A servo motor's rotor core is built of sheets, in two packs of 25 mm that slide onto a 32.06 mm shaft seat. A 6 mm key stands 2.5 proud of the seat and drives both. Each pack carries six glued arc magnets, 53.5 degrees wide, with an inner radius of 26.7 mm. Against cogging, the magnets of one pack must stand 10 degrees round from those of the other. The gap field is 0.8 T and peak torque 13 Nm. The stacking fixture has two 3 mm pins on a 43 circle. 300,000 sheets are needed a year, and a second stamping tool isn't wanted.

One tool has to give two pole positions. I set the poles 5 degrees off the keyway: a pack that is turned over then stands 5 degrees the other way, and the two differ by 10. The pin holes turn with the poles, so they show which way up a pack lies.

A compound die stamps the sheet from 0.5 mm M400-50A, 50 to a pack. It cuts bore, holes and outline in one stroke, so they stay true to each other.

The outside radius is 26.66, which leaves 0.04 for glue under the magnets. Between them stand six lugs, 2.7 wide and 1.2 high. The gap there is 3.0, so each magnet is placed within 0.16. The bore is 32.1 and slides on the seat; the keyway is 6.05 wide and clears the key's top by 0.3.

From bore to rim there are 10.6 mm of iron. Half a pole's flux loads that to about 1 T.

The model, in FreeCAD:

```python
"""Rotor sheet. The poles stand half the skew off the keyway: a pack that is turned over gives the other row."""

import FreeCAD as App
import Part
from FreeCAD import Vector

SHEET_T = 0.5
POLES = 6
SKEW = 10
CORE_D, CORE_BORE, CORE_LUG = 53.4, 32.1, (2.7, 1.2)
CORE_KEYWAY = (6.05, 2.8)
PACK_HOLE, PACK_CIRCLE = 3, 43  # for the stacking pins; they also show which way up a pack lies
GLUE = 0.04

ORIGIN, Z = Vector(0, 0, 0), Vector(0, 0, 1)


def rounded_block(x, length, width, radius):
    """Block of sheet thickness, centred on (x, 0), with rounded upright edges."""
    block = Part.makeBox(length, width, SHEET_T, Vector(x - length / 2, -width / 2, 0))
    return block.makeFillet(radius, [e for e in block.Edges if e.BoundBox.ZLength > SHEET_T / 2])


first_lug = SKEW / 2 + 180 / POLES
# the seam of the disc lies under the first lug
disc = Part.makeCylinder(CORE_D / 2 - GLUE, SHEET_T).rotated(ORIGIN, Z, first_lug)
lug = rounded_block(CORE_D / 2, 2 * CORE_LUG[1], CORE_LUG[0], 0.5)  # lugs between the magnets
lugs = [lug.rotated(ORIGIN, Z, first_lug + i * 360 / POLES) for i in range(POLES)]
sheet = disc.multiFuse(lugs).removeSplitter()

sheet = sheet.cut(Part.makeCylinder(CORE_BORE / 2, SHEET_T))
sheet = sheet.cut(rounded_block(CORE_BORE / 2, 2 * CORE_KEYWAY[1], CORE_KEYWAY[0], 0.3))

pack_hole = Part.makeCylinder(PACK_HOLE / 2, SHEET_T, Vector(PACK_CIRCLE / 2, 0, 0))
for i in range(2):
    sheet = sheet.cut(pack_hole.rotated(ORIGIN, Z, SKEW / 2 + 360 / POLES + i * 180))

result = sheet.removeSplitter()
Part.show(result)
```
